The lower front of an indoor robot is a touch bumper, and needs a cover that slides 4 mm back with its beam against 10 to 14 N of springs, at creeping speed only. Struck at one corner, the beam also turns by up to 1.2 degrees about the far one of its two guide pins, which lie 80 mm either side of the middle. In mm from the axle's middle, y rearward, and from the floor, the beam's face at y −299 carries four round mounting blocks, 24 across, at x ±130, height 146 and x ±92, height 100, which bear on the cover's inside; the fixed side covers begin at y −187 at height 46 and y −234 at height 181. Above 181 a safety laser needs a free view, a fixed floor plate under it, 172 to 174 high, has its nose at y −314, and a low laser at y −258 looks forward between heights 45 and 78; 60 covers are needed a year.

A light, slightly flexible skin is enough here, because the beam takes the knock. At 60 a year it is vacuum formed from 6 mm ABS over a plug and trimmed on a router; the formed shape has about 2.1 times the area of its opening, so the sheet thins to about 2.8 mm on average, close to the 3 mm drawn. The deep shape has 3 degrees of draft on its ledge.

The nose leans out from y −334 at the bottom to −347 at the top, so the upper edge meets an obstacle first. A 28 mm ledge stiffens that edge. It ends 5 mm before the fixed floor plate, which leaves 1 mm at full travel. Its routed rim can be seen in the slot and is broken by 0.3 mm.

The ends stop about 7 mm ahead of the side covers, so 3 mm remains when the bumper is pushed straight in. When one corner is struck, the upper end there, 323 mm from the far pin, goes back by up to 6.8 mm, and barely 0.5 mm remains. The bottom is open and trimmed level at 46 mm. A notch 38 mm high and about 248 mm wide at its foot lets the low laser look out.

The part in CadQuery (millimetres):

```python
"""Bumper cover."""

import math
import cadquery as cq

SKIN_WALL, PLUG_DRAFT = 3, 3  # the deep skins in front are formed over a plug, and need more draft
SKIN_BLEND = 90
SKIN_BOTTOM = 46
SLOT_BOTTOM = 181
LEDGE = 28
BUMPER_EDGE = 8
BUMPER_ROWS = [(SKIN_BOTTOM, 334, (177, 279), (232, 195)), (SLOT_BOTTOM, 347, (192, 293), (243, 241))]
NOTCH_WIDTH, NOTCH_TOP = 246, 84


def tan(degrees):
    return math.tan(math.radians(degrees))


def nose_radius(nose, corner):
    return (corner[0] ** 2 + (nose - corner[1]) ** 2) / (2 * (nose - corner[1]))


def row_at(rows, z):
    """The row at height z, on the straight line through the given ones."""
    low, high = rows
    t = (z - low[0]) / (high[0] - low[0])
    mix = lambda a, b: a + (b - a) * t
    return (mix(low[1], high[1]), *(tuple(mix(a, b) for a, b in zip(low[k], high[k])) for k in (2, 3)))


def plan(z, inset=0, blend=SKIN_BLEND, run_out=90):
    """The outline at height z, toward -y: a nose arc, and on each side a blend and a straight flank."""
    nose, corner, shoulder = row_at(BUMPER_ROWS, z)
    radius = nose_radius(nose, corner)
    corner, shoulder = cq.Vector(corner[0], -corner[1]), cq.Vector(shoulder[0], -shoulder[1])
    centre, along = cq.Vector(0, radius - nose), (shoulder - corner).normalized()
    out = cq.Vector(along.y, -along.x)
    off = (corner - centre).dot(out) - blend
    hub = centre + out * off - along * math.sqrt((radius - blend) ** 2 - off**2)
    ray = (hub - centre).normalized()

    first = hub + ray * (blend - inset)
    middle = hub + (ray + out).normalized() * (blend - inset)
    flank = hub + out * (blend - inset)
    last = shoulder + along * run_out - out * inset
    right = lambda p: (p.x, p.y)
    left = lambda p: (-p.x, p.y)
    return (
        cq.Workplane("XY", origin=(0, 0, z))
        .moveTo(*left(first))
        .threePointArc((0, inset - nose), right(first))
        .threePointArc(right(middle), right(flank))
        .lineTo(*right(last))
        .lineTo(*left(last))
        .lineTo(*left(flank))
        .threePointArc(left(middle), left(first))
        .close()
    )


def ledge_z(rows, top, y):
    """Height of the skin's drafted top or bottom ledge, y from the axle."""
    z, *_, shoulder = rows[-1 if top else 0]
    return z - (1 if top else -1) * (abs(y) - shoulder[1]) * tan(PLUG_DRAFT)


def end_body(inset):
    """The solid that the skin covers, inset from its outside."""
    rows = BUMPER_ROWS
    waste = 18  # its bottom ledge is cut away
    low, high = rows[0][0] - 12 - waste, rows[-1][0] + 12
    back = min(r[3][1] for r in rows) - 12
    bottom = lambda y: ledge_z(rows, False, y) + inset - waste
    top = lambda y: ledge_z(rows, True, y) - inset
    side = (
        cq.Workplane("YZ")
        .polyline([(-400, bottom(400)), (-back, bottom(back)), (-back, top(back)), (-400, top(400))])
        .close()
        .extrude(400, both=True)
    )
    return (
        cq.Workplane(obj=cq.Solid.makeLoft([plan(z, inset).val() for z in (low, high)]))
        .intersect(side)
        .faces("<Z or >Z")
        .edges("not >Y")
        .fillet(BUMPER_EDGE - inset)
    )


def seam_line(rows):
    """Where the skin stops beside the side skin, as (y, z) from below to above."""
    low, high = (cq.Vector(-r[3][1], r[0]) for r in rows)
    run_on = (high - low).normalized() * 20
    return [(p.x, p.y) for p in (low - run_on, high + run_on)]


def end_skin():
    """Formed, then routed along its seams and ledge; the bumper cover keeps only the upper ledge."""
    seam = seam_line(BUMPER_ROWS)
    behind = (
        cq.Workplane("YZ")
        .polyline([*seam[::-1], (0, seam[0][1]), (0, seam[-1][1])])
        .close()
        .extrude(400, both=True)
    )
    opening = plan(SLOT_BOTTOM, LEDGE).extrude(16, both=True)
    return end_body(0).cut(end_body(SKIN_WALL)).cut(behind).cut(opening)


def bumper_notch():
    return cq.Sketch().trapezoid(NOTCH_WIDTH + 14, 60, 75).vertices(">Y").fillet(16)


waste = cq.Workplane("XY").box(1000, 1000, SKIN_BOTTOM, centered=(True, True, False))
notch = cq.Workplane("XZ", origin=(0, 0, NOTCH_TOP - 60 / 2)).placeSketch(bumper_notch()).extrude(400)
cover = end_skin().cut(waste).cut(notch)

# The ledge's routed edge lies open in the laser slot, and is broken
result = (
    cover.faces()
    .filter(lambda f: abs(f.normalAt().z) < 1e-3 and f.normalAt().y > 0.1)
    .edges()
    .filter(lambda e: e.Center().z > ledge_z(BUMPER_ROWS, True, e.Center().y) - 0.1)
    .chamfer(0.3)
)
```
